A propeller hub needs a firm seat on its shaft, and the seal behind it needs shelter from silt. One small part should do both.

Set zero at the end of the shaft's seal track (9.9 mm in the steel, 10 mm over its hard chrome), positive toward the propeller. From there the shaft narrows to 7.96 mm along a cone at 25° to its axis. The aluminium hub, 21.5 mm across, has its face at 2.5 mm. The nut beyond it clamps with about 1.9 kN, and the propeller pushes toward the seal with another 147 N.

The seal ends at −1 mm. It sits in a fixed 20 mm bore that runs on to 2 mm. The part turns with the shaft at up to 3,000 rpm in salt water, and comes off at every seal change. 400 a year.

The shaft has no square shoulder here, so the washer takes its cone: a 25° seat from 9.9 mm down to an 8.1 mm bore. The seat centres the washer and turns the cone into a flat face for the hub. Clamp and thrust together press on it with 2,050 N / 25.4 mm² = 81 MPa, well within 316, which also stands salt water uncoated.

The outside is 19 mm. It turns 2 mm deep inside the 20 mm bore, with a 0.5 mm gap behind the bore's lead-in, so grit has to pass a narrow moving slot before it reaches the lip. The same diameter spreads the load over most of the hub's softer face.

The washer is turned from bar, with cone and bore in one cut so that they share an axis. Its edges are broken and it is tumbled, since it is handled close to the seal.

The part in CadQuery (millimetres):

```python
"""Thrust washer. It seats on the shaft's cone."""

import math
import cadquery as cq

EDGE = 0.3
WASHER_D, WASHER_T, WASHER_BORE = 19, 2.5, 8.1  # its rim runs in the mouth of the seal's 20 mm bore, and shelters the seal from grit
SEAL_BORE, TRACK_CHROME = 10, 0.05  # the seals run on polished hard chrome, 900 HV, Ra 0.2
TRACK_LEAD_ANGLE = 25  # ISO 6194 lead-in for the lips, and the thrust washer's seat
TRACK_D = SEAL_BORE - 2 * TRACK_CHROME
TRACK_TAPER = 2 * math.tan(math.radians(TRACK_LEAD_ANGLE))

cone_l = (TRACK_D - WASHER_BORE) / TRACK_TAPER
washer = (
    cq.Workplane("XZ")
    .polyline([
        (TRACK_D / 2, 0),
        (WASHER_D / 2, 0),
        (WASHER_D / 2, WASHER_T),
        (WASHER_BORE / 2, WASHER_T),
        (WASHER_BORE / 2, cone_l),
    ])
    .close()
    .revolve(360, (0, 0, 0), (0, 1, 0))
)
washer = washer.edges(cq.selectors.RadiusNthSelector(-1)).chamfer(EDGE)
washer = washer.faces(">Z").edges(cq.selectors.RadiusNthSelector(0)).chamfer(EDGE / 2)

result = washer
```
